A machine-tool table needs a plain field on its front for the seller's lettering, which is applied later. It goes on a flat, powder-coated steel cover with gear oil right behind it. Measured from the cover's lower left corner, the area from 15 to 415 mm across and from 15 to 175 mm up is free of screw heads. It must stay on under coolant splash and wiping, and be legible from a few metres. Yearly need: 150.

With oil behind the cover, every screw hole would be a possible leak, so the badge has no holes and is glued on. That calls for a light, flat piece with a large back. I use 2 mm aluminium 5052-H32, cut by laser and painted black.

The shape is a parallelogram 55 mm high with edges 217 mm long before rounding, and about 236 mm wide overall. Its ends lean 27 mm over the height. This gives one long line of lettering and fits well inside the free area. The corners are rounded to 7 mm, so a cloth or a chip brush has no sharp point to catch and lift.

The model, in build123d:

```python
"""Badge, seen from the front, with its glued back at z = 0. The cover's lower left corner is at x = 258, y = 168."""

from build123d import *

PLATE_T = 1
BADGE = [(351, 271, 7), (568, 271, 7), (595, 326, 7), (378, 326, 7)]


def outline(points, plane=Plane.XY):
    """A polygon; a third number rounds that corner."""
    with BuildSketch() as flat:
        with BuildLine():
            Polyline(*[p[:2] for p in points], close=True)
        make_face()
        for x, y, *radius in points:
            if radius and radius[0]:
                fillet(flat.vertices().sort_by_distance((x, y, 0))[0], radius[0])
    return plane * flat.sketch


points = BADGE
thickness = 2 * PLATE_T
holes = ()
windows = ()

with BuildPart() as piece:
    with BuildSketch():
        add(outline(points))
        for window in windows:
            add(outline(window), mode=Mode.SUBTRACT)
        for spots, d in holes:
            with Locations(*spots):
                Circle(d / 2, mode=Mode.SUBTRACT)
    extrude(amount=thickness)

result = piece.part
```
